- Lower shell of a pool skimmer robot's port side. It shields a foam float; water may enter, but must run out on lifting.
- Datum: keel z = 0, robot's centre plane x = 0, bow toward −y; mm.
- Frame: meets the rim at z 48, which spans x 150 to 236 and y −221 to 273. Four tapered spigots, 7 across and 1.5 long, at (169, −150), (175, −42), (177, 66), (177, 174), take 2.9 x 9.5 screws from below.
- Guide wheel: 70 across, underside at z 49, on an 8 mm pin at (209, −199). The pin ends at z 45 and takes an M3 screw from below.
- Float: underside at z 6.
- Light lens: 10 wide at z 32, narrowing by 1° a side downward to about 9.3 where it lies, through the bottom along an arc by (199, −128), (218, 15), (222, 179).
- Soft strip: on the outer rim, y −148 to 252, dipping to z 41 at y −91.
- Load: 35 N standing; bumps at 0.3 m/s on the wheel.
- Sun, chlorine, salt. 20,000 a year.

The hull needn't be watertight, so it can be one open moulding that draws upward. ASA stands the sun, and 2.5 mm walls carry 35 N easily.

Short screws must reach the frame from below. Four wells therefore rise from the keel and end in 2.5 mm of plastic under each head, at z 44, which leaves 7 mm of thread in the frame. Tapered seats over them take the spigots and centre the hull. Between and behind the wells, four 5 mm holes let the water out.

An arm grows from the bow to carry the wheel. It is hollow with 2.4 mm walls, and a solid boss in it holds the pin in an 8.1 mm bore. Three ribs, level at z 6, bear the float.

The light's slot is 0.3 mm wider than the lens, which leaves 0.15 mm a side for glue. A notch in the outer rim clears the strip's dip. A hollow peg stands at the stern. Its hollow reaches some 9 mm below its opening into the hull, and as a blind cup would keep about 0.7 ml of water on lifting. A fifth 5 mm hole, through the peg's floor at (162, 259), therefore drains it.

CAD program (CadQuery, mm):

```python
"""Port hull."""

import math
import cadquery as cq

WALL = 2.5
DRAFT = 1
SEAM_Z = 48  # where the hulls meet the frame
SEAM_OUTSIDE = [(149, -185), (151, -216), (162, -223), (174, -218), (196, -190), (219, -152), (230, -70), (236, 40), (237, 150), (235, 222), (222, 264), (185, 275), (153, 274)]
HULL_LINES = [  # port hull, from the cheek round stem, side and stern, and forward again along the channel
    (0, [(170, -66), (171, -80), (174, -84), (178, -82), (183, -70), (187, -44), (190, 0), (192, 60), (193, 135), (192, 190), (189, 213), (182, 218), (173, 215), (171, 195), (171, 130), (171, 40), (170, -30)]),
    (2, [(165, -112), (167, -127), (171, -132), (176, -129), (183, -116), (191, -88), (200, -36), (206, 46), (208, 140), (206, 202), (199, 231), (185, 237), (169, 234), (164, 210), (164, 130), (164, 14), (164, -68)]),
    (10, [(156, -160), (160, -182), (168, -188), (175, -183), (185, -164), (196, -130), (213, -62), (223, 40), (225, 148), (223, 213), (211, 248), (187, 257), (160, 254), (156, 222), (156, 130), (156, 0), (156, -108)]),
    (29, [(150, -181), (153, -209), (164, -216), (174, -211), (192, -186), (211, -148), (227, -70), (235, 40), (236, 150), (234, 221), (221, 263), (186, 273), (154, 272), (153, 231), (153, 130), (153, 0), (152, -120)]),
    (SEAM_Z, [*SEAM_OUTSIDE, (152, 232), (152, 130), (152, 0), (151, -120)])]
CLEAR = 3.3
BOSS = 6.6
SEAT = 2.5  # plastic under a screw's head in a well
CHANNEL_X = 151.5  # half the width between the hulls
KEEL_HOLES = [(x, -150 + 54 * k) for k, x in enumerate((169, 173, 175, 176, 177, 177, 177, 175))]
WELLS, DRAINS = KEEL_HOLES[::2], KEEL_HOLES[1::2]  # every other hole takes a screw
WELL_D, WELL_WALL, DRAIN_D, SPIGOT_H = 6, 2, 5, 1.5
PEG_AT, PEG_D, PEG_Z, PEG_WALL = (162, 259), 14.5, 9, 2.4
LIGHT_ARC, LIGHT_W = [(199, -128), (218, 15), (222, 179)], 9.5  # side light, seen from below
LENS_GATE_AT, LENS_GATE_POCKET = (LIGHT_ARC[-1][0], 183), 7  # a pocket, half the wall deep, inside the hull clears the gate on the lens's aft end
LIGHT_Z = (2, 32)
STRIP_WEDGE = [(-94, SEAM_Z + 1), (-91, 41), (25, SEAM_Z + 1)]  # the notch for the soft strip's dip, as y and z
FLOAT_Z = 6
FLOAT_RIB_Y = (-70, 40, 148)
WHEEL_AT = (209, -199)
WHEEL_Z = 49
HUB_D = 13
AXLE_D = 8
AXLE_SEAT_Z = 45
ARM_Z, ARM_R, ARM_L, ARM_SWEEP, ARM_SPREAD = 39.5, 9, 41, -4, 10  # it leans forward by the sweep, and widens toward the hull


def level(z, line):
    return [cq.Vector(x, y, z) for x, y in line]


def faired(rings, count):
    """Rings at even steps on the smooth skin that the given five steer; it starts on the first and ends on the last."""

    def ring_at(share):
        t = 2 * share
        u = t if t < 1 else t - 1
        ring = []
        for a, b, c, d, e in zip(*rings):
            # two cubic arcs, which meet smoothly in the middle
            middle = (b + c * 2 + d) * 0.25
            p, q, r, s = (a, b, (b + c) * 0.5, middle) if t < 1 else (middle, (c + d) * 0.5, d, e)
            ring.append(p * (1 - u) ** 3 + q * (3 * u * (1 - u) ** 2) + r * (3 * u**2 * (1 - u)) + s * u**3)
        return ring

    fine = [ring_at(k / 40) for k in range(41)]
    run = [0]
    for a, b in zip(fine, fine[1:]):
        run.append(run[-1] + sum((q - p).Length for p, q in zip(a, b)))
    spaced = []
    for k in range(count):
        s = run[-1] * k / (count - 1)
        i = min(sum(r <= s for r in run), 40) - 1
        spaced.append(ring_at((i + (s - run[i]) / (run[i + 1] - run[i])) / 40))
    return spaced


def finer(ring):
    """The same line, steered by twice as many corners."""
    return [q for a, b, c in zip(ring[-1:] + ring, ring, ring[1:] + ring) for q in ((a + b * 6 + c) * 0.125, (b + c) * 0.5)]


def inset(rings, depth):
    """The rings of a skin that lies depth further in. The corners of the first and last ring keep their height."""
    rings, moved = [finer(ring) for ring in rings], []
    for k, ring in enumerate(rings):
        under, over, n = rings[max(k - 1, 0)], rings[min(k + 1, len(rings) - 1)], len(ring)
        moved.append([])
        for i, p in enumerate(ring):
            out = (ring[(i + 1) % n] - ring[i - 1]).cross(over[i] - under[i]).normalized()
            way = cq.Vector(out.x, out.y, 0) if k in (0, len(rings) - 1) else out
            moved[-1].append(p - way * depth)
    return moved


def raised(ring, by):
    return [p + cq.Vector(0, 0, by) for p in ring]


def closed(ring):
    """The line that a ring steers, a uniform cubic spline. It starts near the ring's end, out of sight."""
    ring = ring[-len(ring) // 9:] + ring[:-len(ring) // 9]
    points = [(a + b * 4 + c) * (1 / 6) for a, b, c in zip(ring, ring[1:] + ring[:1], ring[2:] + ring[:2])]
    slope = (ring[2] - ring[0]) * 0.5
    edge = cq.Edge.makeSpline(
        points + points[:1],
        tangents=[slope, slope],
        parameters=[float(k) for k in range(len(points) + 1)],
        scale=False,
    )
    return cq.Wire.assembleEdges([edge])


def hull_body(depth=0):
    """The port hull, or what lies depth inside its skin."""
    rings = faired([level(*line) for line in HULL_LINES], 12)
    if depth:
        rings = inset(rings, depth)
        rings[0], rings[-1] = raised(rings[0], depth), raised(rings[-1], 1)
    return cq.Workplane(obj=cq.Solid.makeLoft([closed(ring) for ring in rings]))


def tan(degrees):
    return math.tan(math.radians(degrees))


def pegs(spots, z0, z1, d, draft=DRAFT):
    """An upright round boss or hole at each spot, d across at z0, that narrows by the draft toward z1."""
    height = abs(z1 - z0)
    start, way = cq.Vector(0, 0, z0), cq.Vector(0, 0, 1 if z1 > z0 else -1)
    if draft:
        peg = cq.Solid.makeCone(d / 2, d / 2 - height * tan(draft), height, start, way)
    else:
        peg = cq.Solid.makeCylinder(d / 2, height, start, way)
    return cq.Workplane("XY").pushPoints(spots).eachpoint(lambda loc: peg.moved(loc), True)


def light_prism(width, draft=DRAFT):
    """The side light's outline, drawn down through the hull's bilge."""
    z0, z1 = LIGHT_Z
    top = width / 2
    bottom = top - (z1 - z0) * tan(draft)
    start, middle, end = level(0, LIGHT_ARC)
    center = cq.Edge.makeThreePointArc(start, middle, end).arcCenter()
    radius = (start - center).Length
    sweep = math.degrees((start - center).getAngle(end - center))

    def upright(at, side):
        """A workplane with x toward the side and y up."""
        return cq.Workplane(cq.Plane(origin=at, xDir=side, normal=side.cross(cq.Vector(0, 0, 1))))

    def round_end(at, side):
        return (
            upright(at, side)
            .polyline([(0, z0), (bottom, z0), (top, z1), (0, z1)])
            .close()
            .revolve(180, (0, 0), (0, 1))
        )

    return (
        upright(start, start - center)
        .polyline([(-bottom, z0), (bottom, z0), (top, z1), (-top, z1)])
        .close()
        .revolve(sweep, (-radius, 0), (-radius, 1))
        .union(round_end(start, center - start))
        .union(round_end(end, end - center))
    )


def wheel_arm(depth=0):
    """The arm under the guide wheel, or what lies depth inside it."""
    r, root = ARM_R - depth, depth - ARM_L
    spread = math.radians(ARM_SPREAD)
    tip = r / math.sin(spread)
    half = (tip - root) * tan(ARM_SPREAD)
    z0, z1 = SEAM_Z + bool(depth), ARM_Z + depth
    return (
        cq.Workplane("XY")
        .moveTo(root, -half)
        .lineTo(r * math.sin(spread), -r * math.cos(spread))
        .threePointArc((r, 0), (r * math.sin(spread), r * math.cos(spread)))
        .lineTo(root, half)
        .close()
        .extrude(z0 - z1, taper=3)
        .mirror("XY")
        .rotate((0, 0, 0), (0, 0, 1), ARM_SWEEP)
        .translate((*WHEEL_AT, z0))
    )


def make_port_hull():
    well_floor = SEAM_Z - SPIGOT_H - SEAT
    rib_x0, rib_x1 = CHANNEL_X - 5, LIGHT_ARC[0][0] + 1
    ribs = (
        cq.Workplane("XY", origin=(0, 0, -1))
        .pushPoints([((rib_x0 + rib_x1) / 2, y) for y in FLOAT_RIB_Y])
        .rect(rib_x1 - rib_x0, 2.2)
        .extrude(FLOAT_Z + 1, taper=0.6)
    )
    # screw wells, the wheel's boss, and ribs under the float
    room = (
        hull_body(WALL)
        .union(wheel_arm(PEG_WALL))
        .union(pegs([PEG_AT], PEG_Z + PEG_WALL, SEAM_Z + 1, PEG_D - 2 * PEG_WALL, -0.5))
        .cut(pegs(WELLS, SEAM_Z, -1, WELL_D + 2 * WELL_WALL, -0.5))
        .cut(pegs([WHEEL_AT], WHEEL_Z + 1, ARM_Z, 2 * ARM_R - 2, -DRAFT))
        .cut(ribs)
    )
    strip_notch = (
        cq.Workplane("YZ", origin=(CHANNEL_X + 50, 0, 0))
        .polyline(STRIP_WEDGE)
        .close()
        .extrude(250 - (CHANNEL_X + 50))
    )
    gate_pocket = pegs([LENS_GATE_AT], SEAM_Z, 0, LENS_GATE_POCKET, 0.5).intersect(hull_body(WALL / 2))
    return (
        hull_body()
        .union(wheel_arm())
        .union(pegs([PEG_AT], PEG_Z, SEAM_Z, PEG_D, -0.5))
        .cut(room)
        .union(pegs([WHEEL_AT], WHEEL_Z, SEAM_Z - 1, HUB_D, 0))
        .cut(light_prism(LIGHT_W + 0.8))
        .cut(strip_notch)
        .cut(pegs([*DRAINS, PEG_AT], -1, 12, DRAIN_D, 0))  # the peg's hollow needs a drain of its own
        .cut(gate_pocket)
        .cut(pegs(WELLS, well_floor, -1, WELL_D, -0.5))
        .cut(pegs(WELLS, SEAM_Z - SPIGOT_H, SEAM_Z + 1, BOSS + 0.4, -5))
        .cut(pegs([WHEEL_AT], AXLE_SEAT_Z, WHEEL_Z, AXLE_D + 0.1, 0))
        .cut(pegs([WHEEL_AT], ARM_Z - 1, AXLE_SEAT_Z - SEAT, 8.6, 3))
        .cut(pegs([*WELLS, WHEEL_AT], ARM_Z, SEAM_Z, CLEAR, 0))
    )


result = make_port_hull()
```
